- Carries the tool drive of a small robot and bends ±120° in a fork.
- Datum: bend axis (along y) at mid-width; x toward the tool.
- Fork cheeks at y = ±36.5; a cross wall 70 mm behind the axis.
- Bend gear's cover, face at y = −33: Ø50 rim, eight M3 on Ø44, Ø24 boss 8 mm long.
- Support bearing Ø52 × 7, from y = 28 to 35. Motor leads leave through it.
- The tool drive enters from the front: Ø54 pilot 10 mm long, Ø70 flange seated at x = 47, twelve M3 on Ø64.
- Its motor is 40 mm square (Ø53.5 over the corners) and ends at x = −51. Lead caps stand 10 mm off its upper side.
- Load: 3 kg at x = 80; 23 N m peak about the bend axis.
- 400 a year.

The motor runs right through the bend axis, so the part is a shell round it. I cast it in A356 with one core and mill both sides and the nose.

The side faces are at ±35 mm, 1.5 mm from the fork. The side walls are 8 mm, to hold the gear's pilot on one side and the bearing on the other.

The nose is Ø74 mm, cut flat by the side faces. That leaves 10 mm round the Ø54 bore, but 8 mm at the flats, and the twelve threads sit in the middle of that wall, 9 mm deep. The motor's body passes the bore, but its lead caps do not. A rounded way, 37 mm deep, runs along the top of the bore for them, between two screws.

Behind x = −15 the casting stops, except for two round ears at the joint. The motor's tail is reached there, under a separate cover. A Ø50 throat inside the bearing lets the leads out.

The model, in CadQuery:

```python
"""Wrist."""

import math
import cadquery as cq

DRAFT = 1
LEAD_IN = 0.5
BOND = 0.03  # on the diameter of a support bearing's seat, for the retaining compound that holds it warm or cold
PITCH = {3: 0.5, 4: 0.7}
CLEAR = {3: 3.4}

GEAR_5_INNER_D, GEAR_5_INNER_PCD, GEAR_5_OUTPUTS = 50, 44, 8  # outputs: tapped holes in the output face
GEAR_6_OUTER_PCD, GEAR_6_SCREWS = 64, 12
BEARING_5_OUTER_D, BEARING_5_WIDTH = 52, 7  # 6808
TAIL_BOSS_D = 24  # the bosses of the output covers round the tail bearings
ZERO_PIN = 3  # at each axis's zero two reamed holes line up: for a pin on J1, J2, J3 and J5, for a gauge with two pins on J4 and J6


def band(workplane, circles):
    """The outline of a band drawn anticlockwise round circles (x, y, r)."""
    ways = [
        math.atan2(yb - ya, xb - xa) - math.acos((ra - rb) / math.hypot(xb - xa, yb - ya))
        for (xa, ya, ra), (xb, yb, rb) in zip(circles, circles[1:] + circles[:1])
    ]
    outline = workplane
    for k, (x, y, r) in enumerate(circles):
        start, end = ways[k - 1], ways[k]
        sweep = (end - start) % math.tau
        first, middle, last = [(x + r * math.cos(t), y + r * math.sin(t)) for t in (start, start + sweep / 2, end)]
        outline = outline.lineTo(*first) if k else outline.moveTo(*first)
        outline = outline.threePointArc(middle, last)
    return outline.close()


def corners(x0, x1, y0, y1, r):
    return [(x0 + r, y0 + r, r), (x1 - r, y0 + r, r), (x1 - r, y1 - r, r), (x0 + r, y1 - r, r)]


def spun(places, profile):
    """An outline of (radius, depth) turned about the workplane's normal at each place."""
    tool = cq.Workplane("XZ").polyline(profile).close().revolve(360, (0, 0, 0), (0, 1, 0)).val()
    return places.eachpoint(lambda loc: tool.moved(loc), True)


def bore(places, d, depth):
    """Bores with a lead-in."""
    r = d / 2
    return spun(places, [(0, 0), (r + LEAD_IN, 0), (r, LEAD_IN), (r, depth), (0, depth)])


def blind(places, d, depth, pilot, drilled):
    """Blind holes of diameter d, with the pilot drill's hole and point below."""
    r, core = d / 2, pilot / 2
    return spun(places, [(0, -0.5), (r, -0.5), (r, depth), (core, depth), (core, drilled), (0, drilled + 0.6 * core)])


def tap(places, d, depth):
    return blind(places, d, depth, round(d - PITCH[d], 1), depth + 2 * PITCH[d])


def ream(places, d, depth):
    return blind(places, d, depth, round(d - 0.2, 1), depth + 1)


WRIST_HALF = 35
J5_ZERO = 62 / 2
WRIST_R, WRIST_SEAM, EAR_R, NOSE_D, NOSE_X, NOSE_BORE = 40, -15, 31, 74, 47, 54
TAIL_SPOTS = [(y, z) for y in (-29, 29) for z in (-34, 34)]
WRIST_THROAT = 50
WRIST_EARTH = (WRIST_SEAM, 0, -28.5)
NOSE_WAY_D, NOSE_WAY_Z, NOSE_WAY_DEPTH = 14.287, 24.75, 37  # along the top of the nose's bore and between two screws, for the motor's lead exits
ZERO_PLATE, ZERO_SPOTS = (NOSE_X - 6, 0, -NOSE_D / 2 - 3), [(0, -8), (0, 8)]


def wrist_body():
    """A barrel about J5 that flows into the nose; behind the cover's seam only two ears remain."""
    barrel = band(cq.Workplane("XZ"), [(-30, 3 - WRIST_R, 2), (0, 0, WRIST_R), (-30, WRIST_R - 3, 2)]).extrude(60, taper=DRAFT)
    nose = (
        cq.Workplane("YZ", origin=(1, 0, 0))
        .moveTo(0, NOSE_D / 2)
        .threePointArc((-NOSE_D / 2, 0), (0, -NOSE_D / 2))
        .close()
        .extrude(NOSE_X - 1)
    )
    ear = cq.Workplane("XZ", origin=(0, 8 - WRIST_HALF, 0)).circle(EAR_R).extrude(8)
    limits = cq.Workplane("XY", origin=(WRIST_SEAM, -WRIST_HALF, -60)).box(100 - WRIST_SEAM, WRIST_HALF, 120, centered=False)
    pad = (
        band(cq.Workplane("XZ"), corners(NOSE_X - 11.5, NOSE_X - 0.5, ZERO_PLATE[2], -30, 1))
        .extrude(13, taper=DRAFT)
        .mirror("XZ", union=True)
    )
    return (
        barrel.union(nose)
        # the seam between barrel and nose
        .edges(cq.selectors.BoxSelector((10, -50, -50), (NOSE_X - 1, 10, 50), boundingbox=True))
        .fillet(5)
        .intersect(limits)
        .union(ear)
        .mirror("XZ", union=True)
        .union(pad)
    )


def wrist_room():
    """The J6 motor's room, open at both ends and on the cable side, less the lug for the earth stud."""
    inner = WRIST_HALF - 8
    outline = band(cq.Workplane("XZ", origin=(0, inner, 0)), [(-45, -25, 8.5), (0, 0, WRIST_R - 6), (-45, 25, 8.5)]).extrude(2 * inner)
    lug = band(cq.Workplane("YZ", origin=(WRIST_SEAM, 0, 0)), [(0, WRIST_EARTH[2], 4.5), (0, 4 - WRIST_R, 6)]).extrude(13)
    return (
        cq.Workplane("YZ", origin=(-40, 0, 0))
        .rect(2 * inner, 2 * WRIST_R - 14)
        .extrude(40 + 23.5)
        .edges("|X")
        .fillet(13)
        .intersect(outline)
        .union(cq.Workplane("YZ", origin=(10, 0, 0)).circle((NOSE_BORE - 3) / 2).extrude(NOSE_X))
        .union(cq.Workplane("ZX").circle((WRIST_THROAT - 3) / 2).extrude(45))
        .cut(lug)
    )


nose_way = (
    cq.Workplane("YZ", origin=(NOSE_X, 0, 0))
    .moveTo(-NOSE_WAY_D / 2, 0)
    .lineTo(NOSE_WAY_D / 2, 0)
    .lineTo(NOSE_WAY_D / 2, NOSE_WAY_Z)
    .threePointArc((0, NOSE_WAY_Z + NOSE_WAY_D / 2), (-NOSE_WAY_D / 2, NOSE_WAY_Z))
    .close()
    .extrude(-NOSE_WAY_DEPTH)
)

wrist = wrist_body().cut(wrist_room()).cut(nose_way)

# J5 pilot and cover boss
wrist = wrist.cut(bore(cq.Workplane("ZX", origin=(0, -WRIST_HALF, 0)), GEAR_5_INNER_D, 2))
wrist = wrist.cut(bore(cq.Workplane("ZX", origin=(0, 2 - WRIST_HALF, 0)), TAIL_BOSS_D + 1, 7))

# bearing seat and throat
wrist = wrist.cut(bore(cq.Workplane("XZ", origin=(0, WRIST_HALF, 0)), BEARING_5_OUTER_D + BOND, BEARING_5_WIDTH))
wrist = wrist.cut(cq.Workplane("ZX").circle(WRIST_THROAT / 2).extrude(WRIST_HALF - BEARING_5_WIDTH))

# J6 pilot
wrist = wrist.cut(bore(cq.Workplane("ZY", origin=(NOSE_X, 0, 0)), NOSE_BORE, 24))

# J5 screws and their seats
wrist = wrist.cut(
    cq.Workplane("ZX", origin=(0, -WRIST_HALF, 0))
    .polarArray(GEAR_5_INNER_PCD / 2, 180 / GEAR_5_OUTPUTS, 360, GEAR_5_OUTPUTS)
    .circle(CLEAR[3] / 2)
    .extrude(8)
)
wrist = wrist.cut(
    cq.Workplane("ZX", origin=(0, BEARING_5_WIDTH - WRIST_HALF, 0))
    .polarArray(GEAR_5_INNER_PCD / 2, 180 / GEAR_5_OUTPUTS, 360, GEAR_5_OUTPUTS)
    .circle(6.5 / 2)
    .extrude(2 * (WRIST_HALF - BEARING_5_WIDTH))  # DIN 974, sunk past the throat
)

# zero pin
wrist = wrist.cut(ream(cq.Workplane("XZ", origin=(J5_ZERO, WRIST_HALF, 0)), ZERO_PIN, 4))

# J6 screws
j6_screws = cq.Workplane("ZY", origin=(NOSE_X, 0, 0)).polarArray(GEAR_6_OUTER_PCD / 2, 180 / GEAR_6_SCREWS, 360, GEAR_6_SCREWS)
wrist = wrist.cut(tap(j6_screws, 3, 9))

# cover screws, earth stud and zero plate
wrist = wrist.cut(tap(cq.Workplane("YZ", origin=(WRIST_SEAM, 0, 0)).pushPoints(TAIL_SPOTS), 3, 7))
wrist = wrist.cut(tap(cq.Workplane("YZ", origin=WRIST_EARTH), 4, 8))
wrist = wrist.cut(tap(cq.Workplane("XY", origin=ZERO_PLATE).pushPoints(ZERO_SPOTS), 3, 5))

result = wrist
```
